Each of four sugar feeders in a vending machine has a screw that is pulled out to the rear for washing, while its gearmotor stays put. We need the coupling between them, 800 a year.

Measure from the motor's mounting face, along its shaft. The face is bolted to a 2 mm sheet, and a spigot of 12 mm diameter ends at 3. The shaft is 6 mm in diameter and ends at 19, with a flat on its last 14 mm. The feed screw ends in a tongue, 5 mm thick and 16 wide, from 20 to 25, where a round shoulder begins. The two axes may be up to 0.8 mm apart. The coupling has to pass 1.5 N m at stall and let go of the tongue by a straight pull, without tools. Some sugar dust and wash water will reach it.

Pulling the screw out without tools rules out anything clamped at that end, so the tongue simply slides into an open slot. The coupling is turned from stainless steel 304, because of sugar and wash water, and then slotted.

It is 18 mm in diameter, a little more than the tongue's width, and runs from 4 to 24.5. That leaves 1 mm to the motor's spigot and 0.5 to the screw's shoulder. The slot is 7 mm wide for a tongue of 5, so the axes may lie 1 mm apart and nothing binds. The backlash doesn't matter, as the screw only turns one way. With the axes apart only one edge of the tongue bears, so at stall it presses with about 1.5/0.008 = 188 N, and pushes both shafts sideways as hard.

The 6 mm bore is reamed to fit the shaft. One M4 set screw, 11 mm from the motor's face, bears on the shaft's flat, so the torque doesn't hang on friction alone.

The model, in CadQuery:

```python
"""Drive dog. The auger's tongue floats in its slot, so the motor may stand 1 off the auger's axis.

z runs along the shaft, away from the motor; z = 0 lies 15 from the motor's mounting face.
"""

import cadquery as cq

AUGER_R = 10
DOG_SLOT = (7, 4.5)
DOG_SET_Z = -4
DOG_R = 9
DOG_BORE_R = 3
DOG_Z = (-11, 9.5)

# Turned body with its shaft bore
dog = (
    cq.Workplane("XY", origin=(0, 0, DOG_Z[0]))
    .circle(DOG_R)
    .extrude(DOG_Z[1] - DOG_Z[0])
    .edges("%CIRCLE")
    .chamfer(0.5)
    .faces(">Z")
    .workplane()
    .hole(2 * DOG_BORE_R)
    .faces("<Z")
    .edges(cq.selectors.RadiusNthSelector(0))
    .chamfer(0.3)
)

# Slot for the auger's tongue
slot = cq.Workplane("XY", origin=(0, 0, DOG_SLOT[1])).box(
    DOG_SLOT[0], 2 * AUGER_R, DOG_Z[1] - DOG_SLOT[1], centered=(True, True, False)
)

# Set screw hole, from the +x side into the bore
set_hole = cq.Workplane("YZ", origin=(1.5, 0, DOG_SET_Z)).circle(4 / 2).extrude(DOG_R)

result = dog.cut(slot).cut(set_hole)
```
